- Moving plate of a holding brake. Springs push it on a friction disc; a magnet pulls it off.
- Angles and radii from the shaft axis.
- Magnet poles: R7 to R13 and R20 to R26. Six springs press at R23 with 129 N in all.
- Friction disc: 3 mm thick, rubbing from R16.5 to R20.
- Three fixed spacers, 4.5 mm across, at R23 (30°, 150°, 270°), hold the poles 5.95 mm from the plate behind the disc. They also take this part's share of the brake torque, 0.83 N m.
- New gap to the magnet: 0.15 mm, and never over 0.25 mm.
- A fixed plastic tongue, 6 x 2.6 mm, passes 22 mm above the axis, 3 mm to one side. A 12 mm shaft turns in the middle.
- Dry, up to about 95 °C. 20,000 yearly.

Spacers, disc and gap leave 5.95 - 3 - 0.15 = 2.8 mm for this plate, and an error in its thickness goes straight into the gap. So it is blanked from low-carbon steel, which suits the flux, then ground on both faces to ±0.005 mm each and nickel plated. The 2.8 mm counts with the nickel: for 5 µm of it a face, the steel is ground to 2.79 mm.

Flux crosses from the inner to the outer pole through the thickness. At R13 that section is 2π x 13 x 2.8 = 229 mm², against 377 mm² at the inner pole, so the plate is worked hard magnetically and has no thickness to spare.

The outside is 51.4 mm, to cover nearly all of the outer pole. Three open slots, 4.8 mm wide, slide on the spacers with 0.15 mm a side and keep the plate from turning; each takes 0.83 / 0.023 / 3 = 12 N. A fourth notch clears the tongue by 0.5 mm along its flats, and by 0.29 mm at its corners, where the notch has 1 mm radii. The 15 mm bore stands 1.5 mm off the shaft.

The model, in OpenSCAD:

```openscad
// Armature.

$fn = 192;

BRAKE_AT = 23;
ARMATURE_D = 51.4;
ARMATURE_T = 2.8;
ARMATURE_BORE = 15;
SPACER_D = 4.5;
SPACER_PLAY = 0.3;
SPACER_ANGLE = 30;
TONGUE = [6, 2.6];
NOTCH_PLAY = 0.5;
NOTCH_R = 1;
BRAKE_X = 3;
BRAKE_FORK_Y = 22;

// The armature's notch for the fixed plastic tongue.
module notch() {
    w = TONGUE[0] / 2 + NOTCH_PLAY;
    floor_y = BRAKE_FORK_Y - TONGUE[1] / 2 - NOTCH_PLAY;
    top = ARMATURE_D / 2 + 1.5;
    offset(r = NOTCH_R) offset(delta = -NOTCH_R)
        translate([BRAKE_X - w, floor_y])
            square([2 * w, top - floor_y]);
}

// A radial slot for a spacer, open at the rim.
module spacer_slot() {
    hull()
        for (x = [BRAKE_AT, BRAKE_AT + SPACER_D])
            translate([x, 0])
                circle(d = SPACER_D + SPACER_PLAY);
}

linear_extrude(ARMATURE_T)
    difference() {
        circle(d = ARMATURE_D);
        circle(d = ARMATURE_BORE);
        for (i = [0:2])
            rotate(SPACER_ANGLE + i * 120)
                spacer_slot();
        notch();
    }
```
